A fuse holder has an LED inside each of its three fuse carriers that lights when the fuse has blown. This part brings the light to the carrier's outer face, where an electrician looks for a red signal.

- Depths count inward from that face, and widths are centred on the opening.
- The outer wall is 4.5 mm thick, with a slot 11.8 × 2.7 mm through it. The flat face around the slot is 17 × 8 mm.
- Behind the wall is a hollow, reaching at least 6.9 mm to either side of the centre.
- An inner wall lies from 8 to 9.2 mm deep, with a slot 5.4 × 2.5 mm in line with the first. The LED's live chamber begins behind it; nothing may project into that.
- The part goes in from outside, without tools, and stays in when the carrier is handled.
- It sits near 690 V and a fuse giving off 5 W, so it must not keep burning once lit.
- Yearly need: 150,000.

The LED sits more than 9 mm behind the face, so a window alone would leave it at the bottom of a dark slot. A light pipe on the back of the lens reaches 9.2 mm in and ends level with the chamber's wall. It tapers from 7.6 to 4.4 mm wide, which lets it through the 5.4 mm inner slot.

Red polycarbonate of V0 grade passes the light, stops burning by itself and is tough enough for snap claws. Lens, pipe and claws are one injection moulding. Pipe and claws are 2.3 mm thick and lie in one plane, so the mould opens across them without slides.

The 13.4 × 4 mm head covers the outer slot all round, and its rim is rounded. Two legs, 1 mm thick, hook about 0.35 mm behind the 4.5 mm wall, with 0.25 mm of play so that they can snap out fully. Going in, they are strained by about 1.5 × 1 × 0.35/4.75² = 2.3 %, once only. Sloped tips start them into the slot.

CAD program (CadQuery, mm):

```python
"""Lens."""

import cadquery as cq

SIDE = "XZ"
FIT, PLAY = 0.1, 0.25  # a side, on seated and on moving pieces
BARB_LAND = 0.2
BACK_U = -10.5
SEAM_U = -1.3
LENS_WALL = 4.5
LENS = (13.4, 4)
LENS_H = 1
LENS_R = 0.8
LENS_SLOT, CLAW_T, CLAW, CLAW_L = (11.8, 2.7), 1, 0.4, 1.2
PIPE_W = (7.6, 4.4)
PIPE_L = SEAM_U - BACK_U

lens = cq.Workplane("XY").slot2D(*LENS).extrude(LENS_H).faces(">Z").edges().fillet(LENS_R)

# light pipe, and two claws that snap behind the carrier's wall
leg, grip = LENS_SLOT[0] / 2 - FIT, -LENS_WALL - PLAY
half_t = LENS_SLOT[1] / 2 - 2 * FIT
claw = (
    cq.Workplane(SIDE)
    .polyline([(leg, 0), (leg, grip), (leg + CLAW, grip), (leg + CLAW, grip - BARB_LAND), (leg - FIT, grip - CLAW_L),
               (leg - CLAW_T, grip - CLAW_L), (leg - CLAW_T, 0)])
    .close()
    .extrude(half_t, both=True)
)
pipe = (
    cq.Workplane(SIDE)
    .polyline([(-PIPE_W[0] / 2, 0), (-PIPE_W[1] / 2, -PIPE_L), (PIPE_W[1] / 2, -PIPE_L), (PIPE_W[0] / 2, 0)])
    .close()
    .extrude(half_t, both=True)
)

result = lens.union(pipe).union(claw).union(claw.mirror("YZ"))
```
